We need the plates that tie a bolt cutter's two jaws together, one on each face of the jaws. Take the midpoint between the two jaw pivots as datum. The pivots are bolts with 9.9 mm shanks, 19.5 mm to either side of it. In one of the two plates the bolts' toothed necks, 10.4 mm over the crests, must bite and stop the bolts from turning; the other plate slides on.

A cut pulls the pivots apart with 31 kN, shared equally by the two plates. The jaws rock against the plates' inner faces. When open, the heels of the cutting edges come 11.2 mm ahead of the pivot line and must stay covered. The wire being cut comes as close as 14.5 mm, so stop short of that. Site use, wet and muddy. 120,000 a year.

The plate is flat and loaded in tension, so it is pierced and blanked from 4.76 mm C45 strip. The holes are then reamed to 10 mm, and the part is hardened to 36 HRC, tumbled and blackened.

The width is 23 mm. Half of that, 11.5 mm, just covers the jaw heels at 11.2 mm and leaves 3 mm to the wire. It also settles the strength: each plate carries 15.5 kN, and beside a hole there is 13 × 4.76 = 62 mm² of steel, so the stress is 250 MPa.

The ends bow outward, from 59 mm long at the corners to 63 mm in the middle, which leaves 7 mm of steel beyond each hole. Along the sides there is 6.5 mm. Both are more than one thickness, which keeps the margins sound when the holes are pierced. The corners are rounded to 1 mm. The plate is the same both ways round, so one die serves both faces of the tool.

CAD program (CadQuery, mm):

```python
"""Strap."""

import cadquery as cq

PIVOT_X = 19.5
PIVOT_D = 10
STRAP_L = 63
STRAP_CORNER_L = 59
STRAP_W = 23
STRAP_T = 4.76
STRAP_R = 1

x, y = STRAP_CORNER_L / 2, STRAP_W / 2
strap = (
    cq.Workplane("XY")
    .moveTo(-x, -y)
    .lineTo(x, -y)
    .threePointArc((STRAP_L / 2, 0), (x, y))
    .lineTo(-x, y)
    .threePointArc((-STRAP_L / 2, 0), (-x, -y))
    .close()
    .extrude(STRAP_T)
    .edges("|Z")
    .fillet(STRAP_R)
    .faces(">Z")
    .workplane(origin=(0, 0, STRAP_T))
    .rarray(2 * PIVOT_X, 1, 2, 1)
    .hole(PIVOT_D)
)

result = strap
```
